Fixed vanes are needed between the spinning blade rows of a turbomolecular pump. The rotor is already in one piece when they go in, so each ring of vanes comes as two halves slid in from the sides. This half is used four times per pump, 2,400 a year, and has to be cheap.

Datum is the top of the spacer it lies on, a ring 103.4 to 107.6 mm in diameter. The spacer above leaves 0.5 mm for the rim and surrounds it with a 107.7 mm bore. A spring clamps the stack with 430 N.

The rotor has a 48 mm hub and blades out to 102 mm. Blades below end 1.3 mm under datum; those above start at 5.7 mm. The upper ones lie at 35°; all have the upper edge leading and turn clockwise seen from above. The vanes must pass gas down and turn back what comes up. No contact is allowed. Everything is in clean vacuum.

Milling thin vanes 2,400 times a year would cost too much, so this half is laser-cut from 0.5 mm sheet and its 18 vanes are pressed up in a tool. The sheet also fills the 0.5 mm left for the rim.

Each vane hangs on two webs, 1 mm wide, while the vane itself is 4 to 8 mm wide. The twist therefore happens in the webs and the vane stays flat. 5052-H32 is soft enough to take it.

The vanes stand at 36°, leaning the opposite way to the rotor's blades. They reach 4.9 mm above datum and 0.25 mm below it, which leaves about 0.8 and 1 mm to the blades. Raised 0.6 mm, the half still slides in between the blade rows.

The rim starts at 102 mm diameter, level with the blade tips, and so covers the gap round them where gas would slip back. The inner ring clears the hub by 0.7 mm. A 0.2 mm gap between the halves keeps them from overlapping.

The part in FreeCAD (millimetres):

```python
"""Inlet stator half. z = 0 is the middle of the sheet, 0.25 mm above the datum; z points up."""

from math import radians, sqrt, tan
import FreeCAD as App
import Part
from FreeCAD import Vector

TIP_R = 51
HUB_R = 24
ROOT, ANGLE = 28, 36  # vane root, angle
SHEET, VANE_PITCH, WEB, SLIT, HUB_GAP = 0.5, 10, 1, 0.8, 0.7
STEP_R = 53.8
SPLIT_Y = 0.1
X, Z = Vector(1, 0, 0), Vector(0, 0, 1)
VANES = [2.5 + a for a in range(0, 180, VANE_PITCH)]


def arc(r, start, end):
    middle = (start + end).normalize() * r
    return Part.Arc(start, middle, end).toShape()


def half_circle(r, level=None):
    """Edges of half a circle about z; with a level, it is squared off there at the foot of each web."""
    x = sqrt(r**2 - SPLIT_Y**2)
    start, end = Vector(x, SPLIT_Y, 0), Vector(-x, SPLIT_Y, 0)
    edges = []
    if level is not None:
        y = WEB / 2
        x = sqrt(r**2 - y**2)
        foot = Part.makePolygon([Vector(x, -y, 0), Vector(level, -y, 0), Vector(level, y, 0), Vector(x, y, 0)])
        for a in VANES:
            turned = foot.rotated(Vector(), Z, a)
            edges.append(arc(r, start, turned.Vertexes[0].Point))
            edges.extend(turned.Edges)
            start = turned.Vertexes[-1].Point
    edges.append(arc(r, start, end))
    return edges


def half_ring(inner, outer):
    first, last = [Part.makeLine(inner[i].Vertexes[i].Point, outer[i].Vertexes[i].Point) for i in (0, -1)]
    face = Part.Face(Part.Wire(inner + [last] + outer[::-1] + [first]))
    return face.translated(Vector(0, 0, -SHEET / 2)).extrude(Vector(0, 0, SHEET))


def vane_outline(root):
    tip, slope = TIP_R - WEB, tan(radians(VANE_PITCH))
    points = [(root, -WEB / 2), (tip, -WEB / 2)] + [(r, r * slope - WEB / 2 - SLIT) for r in (tip, root)]
    return Part.Face(Part.makePolygon([Vector(x, y, -SHEET / 2) for x, y in points + points[:1]]))


def web_section(r, turn):
    y, z = WEB / 2, SHEET / 2
    corners = [(-y, -z), (y, -z), (y, z), (-y, z), (-y, -z)]
    return Part.makePolygon([Vector(r, *p) for p in corners]).rotated(Vector(), X, turn)


def make_stator_half(root, angle):
    """Each vane hangs on a narrow web at either end, and is twisted up about them; the rim covers the rotor's tip gap."""
    tip = TIP_R - WEB
    hub_level, rim_level = root - WEB, TIP_R - 0.05

    blade = vane_outline(root).extrude(Vector(0, 0, SHEET)).rotated(Vector(), X, angle)
    webs = [Part.makeLoft([web_section(level, 0), web_section(twisted, angle)], True, True)
            for level, twisted in ((hub_level, root), (rim_level, tip))]
    vane = blade.multiFuse(webs)

    rim = half_ring(half_circle(TIP_R, rim_level), half_circle(STEP_R - 0.1))
    hub = half_ring(half_circle(HUB_R + HUB_GAP), half_circle(root - WEB, hub_level))
    return rim.multiFuse([hub] + [vane.rotated(Vector(), Z, a) for a in VANES])


result = make_stator_half(ROOT, ANGLE)
Part.show(result)
```
